- Fills the step between a prosthetic little finger's metal tube and its soft cover, and holds the motor leads.
- Datum: the tube's front end; x runs backward from it, heights from the tube's palm face.
- Tube 14 x 16 mm, corners 3 mm. Its palm face has a channel 10 mm wide and 3.7 mm deep. Over the first 9 mm the channel's middle 6.8 mm is 6.5 mm deep.
- The cover fits a body of 16 x 18 mm with 4 mm corners, and a bead in it hooks behind an edge at x 16.
- In the channel: a 0.8 mm tendon, whose edge lies up to 2.2 mm left of the middle over the first 9 mm; and two tangs, 3.4 to 4.9 mm from the middle, back to x 5.
- A 1.5 mm pin crosses at x 2.3, height 1.8 mm, and must go in and out with this part fitted.
- A rubber cable sleeve, 2.4 x 4 mm, sits 2.7 mm right of the middle at height 1.5 mm, from x 11.5 to 15.5.
- A flange of 15.6 x 17.6 mm closes the front. 100 a year.

With a wall under a millimetre and features inside, this piece suits sintering in PA12, built standing on its end. It is 16 mm long, 16 x 18 mm outside and 14.3 x 16.3 mm inside, so the wall is 0.85 mm and it slides on with 0.15 mm of play.

It needs no screw. A rib on the inside runs into the tube's deeper notch and stops at its end, and the flange shuts the sleeve in from the front. The rib is only about 1 mm thick and stands to the left, because it has to fit between the tendon and the tang.

The square rear edge is what the cover's bead hooks behind; a 0.3 mm chamfer inside it helps the sleeve onto the tube.

A boss in the channel, 4 mm wide, grips the rubber cable sleeve, so a pull on the leads doesn't reach the motor's tags. Holes of 2.1 mm in both sides and the rib let the cross pin through.

The model, in CadQuery:

```python
"""Sleeve short.

X runs forward from the knuckle's spindle, Z from the palm to the back: the tube's front end is at x 34, its palm face at z 4.
Left is -Y, seen from the front with the palm face down. The cover's form is drawn from the middle joint's pin, at x 49, z 12.
"""

import cadquery as cq

end, start = 34, 16.5  # tube's end, cover's start
NYLON_RUN = 0.3
BRACKET_SLOT = 6.8
TUBE_W, TUBE_H, TUBE_R, TUBE_Z = 14, 16, 3, 12
NOTCH_L, POCKET_R = 9, 2.6
SLEEVE_T = 1
LEAD_BOSS, LEAD_BOSS_BACK, STOP_LUG = (2.7, 5.5), 2, (-2.3, 8.5)
GAP = 0.15
LEAD_HOLE_D = 2.4
GROMMET_L = 4
HINGE_L = 15
TANG_PIN_AT, TANG_PIN_D = (-17.3, -6.2), 1.5
CUFF_BEAD = 1.5  # a bead hooks behind the sleeve


def rounded_rect(width, height, radius):
    return cq.Sketch().rect(width, height).vertices().fillet(radius).reset()


def cross_hole(at, d):
    """A hole through a finger from side to side."""
    return cq.Workplane("XZ", origin=(at[0], 0, at[1])).circle(d / 2).extrude(15, both=True)


def tang_pin_at():
    """Where the hinge piece is pinned to the tube, from the spindle."""
    return end + HINGE_L + TANG_PIN_AT[0], TUBE_Z + TANG_PIN_AT[1]


def make_sleeve():
    floor = TUBE_Z - TUBE_H / 2 - GAP
    length = end - start - CUFF_BEAD
    back = cq.Workplane("YZ", origin=(start + CUFF_BEAD, 0, TUBE_Z))
    bore = back.placeSketch(rounded_rect(TUBE_W + 2 * GAP, TUBE_H + 2 * GAP, TUBE_R + GAP)).extrude(length)
    sleeve = (
        back.placeSketch(rounded_rect(TUBE_W + 2 * SLEEVE_T, TUBE_H + 2 * SLEEVE_T, TUBE_R + SLEEVE_T))
        .extrude(length)
        .cut(bore)
    )
    sleeve = sleeve.faces("<X").wires(cq.selectors.LengthNthSelector(0)).edges().chamfer(0.3)

    # a lug stops in the tube's notch; the hinge piece shuts the sleeve in
    lug = (
        cq.Workplane("XY", origin=(end - NOTCH_L / 2, 0, floor))
        .placeSketch(rounded_rect(NOTCH_L - 2 * GAP, BRACKET_SLOT - 2 * GAP, POCKET_R - GAP))
        .extrude(STOP_LUG[1] - floor)
        .cut(
            cq.Workplane("XY", origin=(end, STOP_LUG[0] + 10, floor))
            .rect(30, 20)
            .extrude(STOP_LUG[1] - floor)
        )
    )

    # a boss in the tube's channel holds the leads
    boss = (
        cq.Workplane("YZ", origin=(start + LEAD_BOSS_BACK, 0, 0))
        .moveTo(LEAD_BOSS[0], LEAD_BOSS[1] - 0.05)
        .rect(4, 4.1)
        .moveTo(*LEAD_BOSS)
        .circle(LEAD_HOLE_D / 2)
        .extrude(GROMMET_L)
    )

    return (
        sleeve.union(lug)
        .union(boss)
        .cut(cross_hole(tang_pin_at(), TANG_PIN_D + 2 * NYLON_RUN))  # way in and out for the tang pin
    )


result = make_sleeve()
```
